Where the cable harness enters a robot's arm housing, a plate closes the opening and carries a split cable gland.

Datum: the middle of the opening.
- Housing: opening 104 × 60 mm in a flat pad of 142 × 92 mm, with M6 threads at ±62 and ±38 mm. A rubber gasket lies between.
- Gland: flange 94 × 68 mm with rounded ends, held by two M6 screws at ±38 mm on the long axis. The screws reach 6 mm past the flange.
- The harness arrives with its plugs fitted and is threaded through before the gland is closed round it, so the passage should be as wide as the gland can cover.
- Coolant mist and chips outside.
- One per robot, 1,200 a year.

A flat plate does the job, laser-cut from S235 and painted against coolant. The gland's screws set the thickness: they reach 6 mm in, and a 6 mm plate gives them full thread without loose nuts behind it.

The passage is a 56 mm hole. The gland's flange is 68 mm wide and so still covers it by 6 mm at the narrowest place, and about 7 mm of metal is left between the hole and each gland thread.

Outside, the plate follows the housing's pad at 142 × 92 mm with 8 mm corners, so the gasket is pressed over its whole area. Four 6.6 mm holes match the housing's threads and lie clear of the gland's rounded ends.

CAD program (build123d, mm):

```python
"""Entry plate."""

from collections import namedtuple
from math import cos, radians, sin, tan
from build123d import *

LEAD_IN, DRILL_POINT, JIG_POINT = 0.5, 140, 118
PITCH = {3: 0.5, 4: 0.7, 5: 0.8, 6: 1, 8: 1.25, 10: 1.5, 12: 1.75, 16: 2}
CLEAR = {3: 3.4, 4: 4.5, 5: 5.5, 6: 6.6, 8: 9, 10: 11, 12: 13.5, 16: 18}
Z = Vector(0, 0, 1)


def polar(radius, angle, centre=(0, 0)):
    return centre[0] + radius * cos(radians(angle)), centre[1] + radius * sin(radians(angle))


def bolt_circle(radius, count, first=0, centre=(0, 0)):
    return [polar(radius, first + 360 * k / count, centre) for k in range(count)]


def rect(u0, u1, v0, v1, r=0):
    return [(u0, v0, r), (u1, v0, r), (u1, v1, r), (u0, v1, r)]


def corners(w, h, centre=(0, 0), angle=0):
    return [polar(b * h / 2, angle + 90, polar(a * w / 2, angle, centre)) for a, b in ((-1, -1), (1, -1), (1, 1), (-1, 1))]


def spot(way, level, u=0, v=0):
    """A point at a level along a main axis; (u, v) is (y, z) across X, (x, z) across Y and (x, y) across Z."""
    return Vector(level, u, v) if abs(way.X) > 0.9 else Vector(u, level, v) if abs(way.Y) > 0.9 else Vector(u, v, level)


def eased(points):
    """Each corner (u, v, r) of a closed outline as [point], [start, middle, end] of a radius r, or [start, end] of a chamfer -r."""
    out = []
    for k, p in enumerate(points):
        here, r = Vector(*p[:2]), p[2] if len(p) > 2 else 0
        a, b = ((Vector(*q[:2]) - here).normalized() for q in (points[k - 1], points[(k + 1) % len(points)]))
        half = radians(a.get_angle(b)) / 2
        if r > 0:
            corner = [here + a * (r / tan(half)), here + (a + b).normalized() * (r / sin(half) - r), here + b * (r / tan(half))]
        else:
            corner = [here - a * r, here - b * r] if r else [here]
        out.append([(q.X, q.Y) for q in corner])
    return out


def outline(points, place):
    marks, edges = [[place(*q) for q in corner] for corner in eased(points)], []
    for here, after in zip(marks, marks[1:] + marks[:1]):
        if len(here) > 1:
            edges.append(Edge.make_three_point_arc(*here) if len(here) == 3 else Edge.make_line(*here))
        if (after[0] - here[-1]).length > 1e-6:
            edges.append(Edge.make_line(here[-1], after[0]))
    return Wire(edges)


def sketch(way, level, points):
    return Face(outline(points, lambda u, v: spot(way, level, u, v)))


def extruded(way, start, end, points):
    return Solid.extrude(sketch(way, start, points), spot(way, end - start))


def revolved(way, profile, centre=(0, 0)):
    """A profile of (radius, level, corner) turned about a main axis."""
    face = Face(outline(profile, lambda r, level: spot(way, level, centre[0] - r, centre[1])))
    return Solid.revolve(face, 360, Axis(spot(way, 0, *centre), way))


def remove(*solids):
    add(list(solids), mode=Mode.SUBTRACT)


Hole = namedtuple("Hole", "at way d depth kind pitch", defaults=("drill", 0))  # kind: drill, flat, ream, tap, or jig for the drill press's twist drill
Seat = namedtuple("Seat", "at way d height cored fit", defaults=(0, False))  # a bore or round face, from its floor outward
Land = namedtuple("Land", "at way across w h cutter height", defaults=(9,))  # a flat that one cutter sweeps


def holes(way, level, places, d, depth, kind="drill"):
    return [Hole(spot(way, level, *p), way, d, depth, kind, PITCH[d] if kind == "tap" else 0) for p in places]


def drilled(hole):
    """Diameter and full depth of the drill that opens a hole."""
    if hole.kind == "tap":
        return round(hole.d - hole.pitch, 1), hole.depth + 2 * hole.pitch
    return (hole.d - 0.2, hole.depth + 1) if hole.kind == "ream" else (hole.d, hole.depth)


def swarf(cut):
    """The room that a machined feature clears."""
    if isinstance(cut, Hole):
        d, depth = drilled(cut)
        point = 0 if cut.kind == "flat" else d / 2 / tan(radians((JIG_POINT if cut.kind == "jig" else DRILL_POINT) / 2))
        step = [(cut.d / 2, -cut.depth)] if d < cut.d else []
        return Plane(cut.at, z_dir=cut.way) * revolved(Z, [(0, 0), (cut.d / 2, 0), *step, (d / 2, -depth), (0, -depth - point)])
    if isinstance(cut, Seat):
        r, h = cut.d / 2, cut.height
        mouth = [(r, h - LEAD_IN), (r + LEAD_IN, h)] if cut.fit else [(r, h)]
        return Plane(cut.at, z_dir=cut.way) * revolved(Z, [(0, 0), (r, 0), *mouth, (0, h)])
    floor = Plane(cut.at, x_dir=cut.across, z_dir=cut.way)
    if isinstance(cut, Land):
        return floor * extruded(Z, 0, cut.height, rect(-cut.w / 2, cut.w / 2, -cut.h / 2, cut.h / 2, cut.cutter / 2))
    with BuildSketch() as slot:
        SlotArc(Edge.make_three_point_arc(*(polar(cut.radius, a) for a in (cut.start, (cut.start + cut.end) / 2, cut.end))), cut.width)
    return floor * Solid.extrude(slot.face(), Z * cut.height)


def machine(cuts, *more):
    if tools := [*map(swarf, cuts), *more]:
        remove(*tools)


GLAND_SPAN = 76
ENTRY = (48, -12)
ENTRY_SCREWS = corners(124, 76, ENTRY)
TAPPED_SHEET = 6
ENTRY_OUTLINE, ENTRY_HOLES = rect(-71, 71, -46, 46, 8), (CLEAR[6], [(y - ENTRY[0], z - ENTRY[1]) for y, z in ENTRY_SCREWS])
ENTRY_CUTS = holes(Z, TAPPED_SHEET, bolt_circle(GLAND_SPAN / 2, 2), 6, TAPPED_SHEET + 2, "tap")
points = ENTRY_OUTLINE
thickness = TAPPED_SHEET
rounds = [ENTRY_HOLES, (56, [(0, 0)])]
windows = ()
cuts = ENTRY_CUTS

with BuildPart() as part:
    with BuildSketch():
        add(sketch(Z, 0, points))
        for d, places in rounds:
            with Locations(*places):
                Circle(d / 2, mode=Mode.SUBTRACT)
        for window in windows:
            add(sketch(Z, 0, window), mode=Mode.SUBTRACT)
    extrude(amount=thickness, dir=Z)
    machine(cuts)

result = part.part
```
